- Seals the joint between the base and lid of a small electronics case on a spraying drone.
- Datum: centre of the base's rim, in its top face.
- Both rims: 104 x 68 mm outside, 7 mm corner radius, 2 mm wall.
- Gap between the rims: 1.2 mm. Four M3 screws inside the case close the lid on solid stops, which set this gap.
- Circuit board: 94 x 58 mm, lies inside at the height of the joint and must not be touched.
- On one long side the lid has a notch 76 mm wide and 14 mm high. A rubber insert, 14.3 mm high before it is pressed, fills it and bears on this seal.
- Rain, pesticide mist and daily hosing, -10 to 45 °C; opened only for repair.
- 4,000 a year.

The stops fix the gap, so under the lid's rim thickness alone sets the squeeze. A sheet 1.5 mm thick in a 1.2 mm gap is pressed by 20%, enough to follow a cast rim without bowing a plastic lid between its screws.

Along the notch the insert presses instead, and it gives too. Seal and insert, 1.5 + 14.3 = 15.8 mm, share a space of 1.2 + 14 = 15.2 mm, so they are pressed by only 4%. On its own, that is too little to rely on against hosing: the tolerances of sheet and insert can use up most of it. A taller insert would bow the low strip of lid above the notch. So both faces of the seal get a 1 mm bead of butyl sealant, which sticks to EPDM, along the notch and 5 mm past each end before the lid is closed. The beads run 1 mm in from the outer edge, over the middle of the rim, and fill what so light a squeeze may leave open. This sealant stays soft, so the lid still comes off for a repair; the old beads are then wiped away and new ones laid. The program draws the ring alone.

EPDM stands weather and water-based sprays. The seal is flat, so a steel-rule die cuts it from soft sheet and no mould is needed.

The ring is 3.5 mm wide, against a rim of 2 mm. The extra width lies inside: it makes the ring easier to handle and keeps the rim covered on the side where the ring slips outward. On the opposite side a slip of 0.5 mm bares as much of the rim and leaves 1.5 mm covered. Its opening of 97 x 61 mm still leaves 1.5 mm all round the board. The outside follows the case, corners included, so it can be laid by eye. No screw passes through it, so it needs no holes.

CAD program (build123d, mm):

```python
"""Flight controller gasket."""

from build123d import *

FC_CASE = (104, 68)


def slab(length, width, r, z0, z1, draft=0, spots=((0, 0),), turns=(0,), on=Plane.XY, mode=Mode.ADD):
    """Blocks with round corners, of full size at z0, that narrow by their draft toward z1; turns repeats them about the origin."""
    with BuildPart() as block:
        with BuildSketch():
            RectangleRounded(length, width, r) if r else Rectangle(length, width)
        extrude(amount=abs(z1 - z0), taper=draft)
    with Locations(*[on.location * Rot(0, 0, turn) * Pos(x, y, z0) * Rot(0 if z1 > z0 else 180, 0, 0) for x, y in spots for turn in turns]):
        add(block.part, mode=mode)


def pocket(*sizes, **words):
    slab(*sizes, mode=Mode.SUBTRACT, **words)


outside = FC_CASE
inside = (FC_CASE[0] - 7, FC_CASE[1] - 7)
r = 3.5
thickness = 1.5  # pressed to 1.2 under the lid's rim; along the lid's notch both faces also get a bead of butyl sealant, not drawn

with BuildPart() as seal:
    slab(*outside, r + (outside[1] - inside[1]) / 2, 0, thickness)
    pocket(*inside, r, 0, thickness)

result = seal.part
```
